- Carries a finger's press from the top of a battery box down to a switch on the board inside.
- Datum: the tip of the switch's plunger, 3.5 mm in diameter. The switch body is 6 mm square, with its top 1.5 mm below the tip.
- Switch: 4 N, 0.25 mm of travel.
- The box's cover has a 4.5 mm guide hole straight above. It begins 9.6 mm above the datum and ends 15.2 mm above it, at the outer surface.
- The cover is put on last, from above, and the part must not fall out afterwards.
- Printed housings vary by a few tenths of a millimetre. They must never hold the switch down.
- Dry indoor use; 200 a year.

A long reach and a short stroke ask for a stepped pin. It is printed from PA12 powder, which needs no tool.

The upper part is 4 mm across and runs in the 4.5 mm hole. It ends 0.6 mm above the surface, so a fingertip finds it and can press it through the full 0.25 mm. The top edge is chamfered.

The lower part is 6 mm across and cannot pass the hole, so the cover keeps the button in. Its shoulder stops 0.6 mm below the guide. That gap absorbs errors in the housing, and the cover cannot press the switch.

Underneath, a recess 4.5 mm wide and 0.8 mm deep sits over the plunger and centres the foot. It leaves 0.7 mm above the switch's body, more than the stroke.

CAD program (CadQuery, mm):

```python
"""Pair button. Z runs up from the underside of its foot, which lies 0.8 below the tip of the switch's plunger."""

import cadquery as cq

BOX_H = 28
BOARD_T = 1.6
MAIN_AT = (26, 0, 6.8)
PAIR_D = 4
BAR = (23, 6, 0.6)
KEY_SEAT = 0.8
KEY_PLAY = 1
KEY_FLOAT = 0.6
PAIR_GUIDE = 5
SWITCH_W = 6
SWITCH_H = 5
SWITCH_D = 3.5

top = BOX_H - (MAIN_AT[2] + BOARD_T + SWITCH_H - KEY_SEAT)
foot = cq.Workplane("XY").circle(SWITCH_W / 2).extrude(top - PAIR_GUIDE - KEY_FLOAT)
pin = (
    cq.Workplane("XY")
    .circle(PAIR_D / 2)
    .extrude(top + BAR[2] + 0.6)
    .faces(">Z")
    .edges()
    .chamfer(0.4)
)
seat = cq.Workplane("XY").circle((SWITCH_D + KEY_PLAY) / 2).extrude(KEY_SEAT)

result = foot.union(pin).cut(seat)
```
